- Purpose: close a greased gear case on a crawler and steady two gear axes.
- Coordinates: x, y from the wheel axis, y up; z from the case's sealing face, outward.
- The case offers M3 threads at (±9.2, 71.5) and (±19.3, 18.5). It rises to full thickness below y 14.
- Heads of the case's own screws, 5.5 mm across and 3 mm high, stand at (±28.7, 45.5) and (0, 71.5).
- Pinion bearing: 21 × 5 mm at (15, 53), from z 0.8, with 0.3 mm of end play.
- Idler pin: 6 mm at (4.3, 33.2), ending at z 4.8.
- Tooth force on the pinion 665 N; on the idler pin up to 1,310 N, both shared with the case.
- A flat gasket, 1 mm thick, seals against water and grit.
- Room outward: z 10. Quantity: 240 a year.

With bearing and pin to locate, a plain sheet lid is out. I mill the cover 8 mm thick from 6061: outline and bevel first, then the sealing face and both seats together in soft jaws, so that their spacing matches the gears.

Four pads, 0.8 mm high, stand round the screws and rest metal to metal on the case. They squeeze the 1 mm gasket by 20% whatever the screws' torque, and fix the height of the bearing seat.

The seat is 5.3 mm deep for the 5 mm bearing, which gives the end play. Pin and bearing also locate the cover, so it needs no dowels.

Notches in the rim clear the case's screw heads. The cover's own screws sit in 6 mm counterbores, 5.5 mm deep from the outer face. At the upper two the bevel leaves only 1 mm of that depth on the outer side, and a cap head, 3 mm high, would stand about 1 mm out of the bevel. These two must be M3 button heads, 1.65 mm high, which stay below it, so that nothing stands out to catch.

The model, in CadQuery:

```python
"""Gear cover. z runs outward from the middle of the crawler's axle: the case's sealing face, the brief's z 0, is at z = 86.2 here."""

import math
import cadquery as cq

CLEAR = {2: 2.2, 2.5: 2.9, 3: 3.4, 4: 4.5, 5: 5.5}
LEAD_IN = 0.4
RING_PLAY = 0.01
CASE_IN = 62
CASE_FACE, COVER_IN, COVER_OUT = 86.2, 87, 95
SHOULDER, SHOULDER_R, CASE_FOOT_R = (14.5, 56), 19, 24
CASE_BEVEL = 5
FACET_R, FACET_SPREAD, FACET_SLOPE, FOOT_SLOPE = 8, 26, 35, 42  # the big bevel: its spread, and its slope at the sides and under the foot
COVER_SEAM, SEAM_GAP = 14, 0.3
CASE_SCREWS = [(-28.7, 45.5), (0, 71.5), (28.7, 45.5)]
COVER_SCREWS = [(-9.2, 71.5), (9.2, 71.5), (-19.3, 18.5), (19.3, 18.5)]
COVER_SEAT = 89.5
COVER_BORE = 6
NOTCH_W = 6.4
COVER_PAD_D = 5.2
MOTOR_AT = (15, 53)
MODULE = 1
PINION_Z = 16
IDLER_Z = 29
GEAR_Z = 38
IDLER_PIN = (6, 24)
IDLER_PIN_AT = 67
PINION_BEARING = (12, 21, 5)
PINION_FLOAT = 0.3


def polar(r, angle):
    return r * math.cos(math.radians(angle)), r * math.sin(math.radians(angle))


def idler_centre():
    """Where the idler meshes with both pinion and wheel gear."""
    span, low, high = math.hypot(*MOTOR_AT), MODULE * (GEAR_Z + IDLER_Z) / 2, MODULE * (IDLER_Z + PINION_Z) / 2
    swing = math.acos((low**2 + span**2 - high**2) / (2 * low * span))
    return polar(low, math.degrees(math.atan2(MOTOR_AT[1], MOTOR_AT[0]) + swing))


IDLER_AT = idler_centre()


def round_hull(circles):
    """The outline that a belt would take round circles (x, y, r), given anticlockwise."""
    pairs = list(zip(circles, circles[1:] + circles[:1]))
    normals = [math.degrees(math.atan2(b[1] - a[1], b[0] - a[0]) - math.acos((a[2] - b[2]) / math.dist(a[:2], b[:2]))) for a, b in pairs]

    def rim(c, angle):
        dx, dy = polar(c[2], angle)
        return c[0] + dx, c[1] + dy

    hull = cq.Workplane("XY").moveTo(*rim(circles[0], normals[0]))
    for (a, b), here, after in zip(pairs, normals, normals[1:] + normals[:1]):
        hull = hull.lineTo(*rim(b, here)).threePointArc(rim(b, here + (after - here) % 360 / 2), rim(b, after))
    return hull.close()


def cylinders(points, d, low, high):
    """Upright cylinders from z = low to z = high."""
    return cq.Workplane("XY", origin=(0, 0, low)).pushPoints(points).circle(d / 2).extrude(high - low)


def case_outline():
    x, y = SHOULDER
    return round_hull([(0, 0, CASE_FOOT_R), (x, y, SHOULDER_R), (-x, y, SHOULDER_R)])


def facet_outline(station):
    """The section of the big bevel at a station: a vee with a round point."""
    side, foot = (FACET_R + (COVER_OUT - station) / math.tan(math.radians(slope)) for slope in (FACET_SLOPE, FOOT_SLOPE))
    rise = (side - foot) / (1 - math.sin(math.radians(FACET_SPREAD)))
    x, y = polar(foot + rise, -FACET_SPREAD)
    y += rise
    dx, dy = polar(140, 90 - FACET_SPREAD)
    return (
        cq.Workplane("XY", origin=(0, 0, station))
        .moveTo(-x, y)
        .threePointArc((0, -foot), (x, y))
        .lineTo(x + dx, y + dy)
        .lineTo(-x - dx, y + dy)
        .close()
        .val()
    )


def side_skin():
    """Gear case and cover as one bevelled body."""
    skin = (
        case_outline()
        .extrude(COVER_OUT - CASE_IN)
        .faces(">Z")
        .edges()
        .chamfer(CASE_BEVEL)
        .translate((0, 0, CASE_IN))
    )
    bevel = cq.Solid.makeLoft([facet_outline(CASE_IN - 1), facet_outline(COVER_OUT + 1)], True)
    return skin.intersect(cq.Workplane(obj=bevel))


def above(y):
    return cq.Workplane("XY", origin=(0, y, COVER_IN)).box(100, 100 - y, COVER_OUT + 1 - COVER_IN, centered=(True, False, False))


def screw_notches(screws):
    """Notches for screw heads, open toward the nearest edge."""
    notches = cq.Workplane("XY", origin=(0, 0, COVER_IN))
    for x, y in screws:
        turn = 90 if y > SHOULDER[1] else 90 - math.copysign(90, x)
        dx, dy = polar(6, turn)
        notches = notches.pushPoints([(x + dx, y + dy)]).slot2D(12 + NOTCH_W, NOTCH_W, turn)
    return notches.extrude(COVER_SEAT - COVER_IN)


RING_RELIEF = 0.4
PINION_SEAT = PINION_BEARING[1] + RING_PLAY, PINION_BEARING[2] + PINION_FLOAT

cover = side_skin().intersect(above(COVER_SEAM + SEAM_GAP))
cover = cover.cut(screw_notches(CASE_SCREWS))

cover = cover.union(cylinders(COVER_SCREWS, COVER_PAD_D, CASE_FACE, COVER_IN))
cover = cover.cut(cylinders(COVER_SCREWS, COVER_BORE, COVER_SEAT, COVER_OUT))
cover = cover.cut(cylinders(COVER_SCREWS, CLEAR[3], CASE_FACE, COVER_OUT))

# the idler's pin and the pinion's bearing locate the cover
cover = cover.cut(cylinders([IDLER_AT], IDLER_PIN[0] + 0.03, COVER_IN, IDLER_PIN_AT + IDLER_PIN[1] + 1))

seat_d, seat_depth = PINION_SEAT
lead_in = cq.Solid.makeCone(seat_d / 2 + LEAD_IN, seat_d / 2, LEAD_IN, cq.Vector(*MOTOR_AT, COVER_IN), cq.Vector(0, 0, 1))
cover = cover.cut(cylinders([MOTOR_AT], seat_d, COVER_IN, COVER_IN + seat_depth))
cover = cover.cut(cq.Workplane(obj=lead_in))
cover = cover.cut(cylinders([MOTOR_AT], seat_d - 4, COVER_IN, COVER_IN + seat_depth + RING_RELIEF))

result = cover
```
